- Joins seven negative plates of a lead-acid cell to their pole.
- Datum: middle of the row of plate lugs, level with their tips; x towards the pole, z up.
- Lugs: lead alloy, 20 mm along x and 5 mm along y, at 19.6 mm pitch along y. They come from below and end at z = 0.
- Pole: a lead post at x = 29 mm. Its foot is 32.5 mm across with its underside at z = 0; nothing higher on it is wider.
- Two plastic guards would float up unless held. Their upright wall lies at x = -13.3 to -10.9 mm, with its top at z = -6.5 mm.
- Container walls: y = ±67.5 mm. The opposite polarity begins at x = -36.5 mm.
- Carries 258 A, and 12 N·m about the pole's axis when the terminal is tightened.
- Immersed in sulfuric acid for 15 years.
- Yearly need: 20,000.

Seven lugs and a post have to become one conductor without joints that acid could attack. The strap is therefore cast on: molten lead with 3% antimony fuses with them all.

It is 12 mm thick, so lugs enter 6 mm from below and the post 6 mm from above. The bar is 27 mm wide and 129.6 mm long, which leaves 3.5 mm of lead round the row of lugs. Even if half the current came from one end, it would be 129 A / (27 x 12 mm) = 0.4 A/mm².

A wing 70 mm wide at its root tapers to a rounded end under the post, with at least 3.5 mm of lead round the foot. It spreads the bolt torque into the bar. Beyond the wing, the outer two lugs on each side bend the bar with about 1.7 N·m, or 1.2 MPa.

The bar's inner edge covers the guards' walls with a 0.5 mm gap, so they can't float up. The sides lean in by 2° from bottom to top, so that the mould's upper part lifts off over the post.

The part in OpenSCAD (millimetres):

```openscad
// Negative strap.

$fn = 96;

POSITIVES = 6;
LUG_X = 25;
LUG_W = 20;
LUG_H = 41;
CAST_DRAFT = 3;
TUBE_BORE = 8.6;
CLOTH_T = 0.3;
TOP_BAR_H = 10;
NEGATIVE_T = 5;
TUBE_D = TUBE_BORE + 2 * CLOTH_T;
SEPARATOR_T = 2.7;
PLATE_PITCH = NEGATIVE_T + TUBE_D + 2 * SEPARATOR_T;
POLE_X = 54;
STRAP_T = 12;
STRAP_W = 27;
STRAP_END = 3.5;
STRAP_DRAFT = 2;
PAD_D = 40;  // the strap's wing under the post
PAD_ROOT = 70;
POST_D = 32.5;  // the pole is nowhere wider than at its foot, so that the strap's die lifts off
eps = 0.01;

lugs = POSITIVES + 1;
lug_t = NEGATIVE_T;
end = ((lugs - 1) * PLATE_PITCH + lug_t) / 2 + STRAP_END;
reach = POLE_X - LUG_X;

// Half of the strap's plan: x, y and fillet radius of each corner.
half_plan = [
    [-STRAP_W / 2, end, STRAP_END],
    [STRAP_W / 2, end, STRAP_END],
    [STRAP_W / 2, PAD_ROOT / 2, STRAP_END],
    [reach + PAD_D / 2, PAD_D / 3, PAD_D / 2]
];
plan = concat([for (p = half_plan) [p[0], -p[1], p[2]]],
              [for (i = [len(half_plan) - 1 : -1 : 0]) half_plan[i]]);

function row(count, pitch) = [for (i = [0 : count - 1]) (i - (count - 1) / 2) * pitch];

function unit(a) = [cos(a), sin(a)];

// Angle of the outward normal of the edge from p to q, counterclockwise outline.
function normal_angle(p, q) = atan2(q[1] - p[1], q[0] - p[0]) - 90;

// The filleted outline at height z, moved inwards by grow < 0 and outwards by grow > 0.
function section(corners, grow, z) = [
    for (i = [0 : len(corners) - 1])
        let (n = len(corners),
             q = corners[i],
             a = normal_angle(corners[(i + n - 1) % n], q),
             b = normal_angle(q, corners[(i + 1) % n]),
             turn = (b - a + 540) % 360 - 180,
             r = sign(turn) * q[2],  // negative in an inner corner
             centre = [q[0], q[1]] - r * (unit(a) + unit(b)) / (1 + unit(a) * unit(b)),
             steps = ceil(abs(turn) * $fn / 360))
        for (k = [0 : steps])
            let (p = centre + (r + grow) * unit(a + turn * k / steps))
            [p[0], p[1], z]
];

// Drafted from its middle plane, wider at the bottom.
module drafted_bar(corners, thick, angle) {
    grow = thick / 2 * tan(angle);
    bottom = section(corners, grow, -thick / 2);
    top = section(corners, -grow, thick / 2);
    n = len(bottom);
    polyhedron(
        points = concat(bottom, top),
        faces = concat(
            [[for (i = [0 : n - 1]) i]],
            [[for (i = [n - 1 : -1 : 0]) n + i]],
            [for (i = [0 : n - 1]) [i, n + i, n + (i + 1) % n]],
            [for (i = [0 : n - 1]) [i, n + (i + 1) % n, (i + 1) % n]]
        ),
        convexity = 6
    );
}

// An upright plate, drafted both ways from the parting in its middle.
module slab(width, height, thick, angle = CAST_DRAFT) {
    inset = thick * tan(angle);
    rotate([90, 0, 0])
        hull()
            for (side = [0, 1])
                mirror([0, 0, side])
                    linear_extrude(height = thick / 2,
                                   scale = [1 - inset / width, 1 - inset / height])
                        square([width, height], center = true);
}

// Origin at its tip.
module lug(thick) {
    height = LUG_H + TOP_BAR_H / 2;
    translate([0, 0, -height / 2])
        slab(LUG_W, height, thick);
}

difference() {
    drafted_bar(plan, STRAP_T, STRAP_DRAFT);
    for (y = row(lugs, PLATE_PITCH))
        translate([0, y, 0])
            lug(lug_t);
    // seat of the post
    translate([reach, 0, 0])
        cylinder(d = POST_D, h = STRAP_T / 2 + eps);
}
```
